Along the left side of a demolition arm, two spiral-wrapped hydraulic lines of 28 mm run side by side, with their centres 28 mm apart and 42 mm off the arm's flat steel side. Four guides an arm, forty a year, must keep them there while the arm moves and wreckage brushes past, without chafing them. A bought rubber grommet of 60 mm bore is available; it snaps into a 68 mm hole in plate of 6 or 12 mm. Hose ends of 24 mm diameter have to pass through when a line is changed, and a snagged line can pull with 500 N along the arm.

The grommet does the guiding, so the part is only a plate that holds it upright on the arm. It is laser-cut from S355 and welded on by its foot.

Of the two plates that the grommet fits, 6 mm is enough. The pull of 500 N acts at the hole's centre, 42 mm up, and bends the plate most beside the lower part of the hole, where it stays under 60 MPa.

The plate is 84 × 84 mm with the 68 mm hole in its middle, which leaves 8 mm of steel at the narrowest places and puts the lines at the required 42 mm. The upper corners are rounded to 14 mm, so that wreckage slides off.

The eye is closed and cannot open under a snag. The hose ends pass its 60 mm bore one after the other.

CAD program (FreeCAD, mm):

```python
"""Bundle guide."""

import FreeCAD as App
import Part
from FreeCAD import Vector

SKIRT_T = 6
BUNDLE_HOLE = 68


def hose_guide(spots, d, half, high, t=SKIRT_T):
    plate = Part.makeBox(2 * half, high, t, Vector(-half, 0, -t / 2))
    # upright edges at the two top corners
    corners = [e for e in plate.Edges
               if abs(e.CenterOfMass.y - high) < 1e-6 and abs(e.CenterOfMass.z) < 1e-6]
    plate = plate.makeFillet(14, corners)
    for x, y in spots:
        plate = plate.cut(Part.makeCylinder(d / 2, t + 2, Vector(x, y, -t / 2 - 1)))
    return plate


def make_bundle_guide():
    return hose_guide([(0, 42)], BUNDLE_HOLE, 42, 84)


result = make_bundle_guide()
Part.show(result)
```
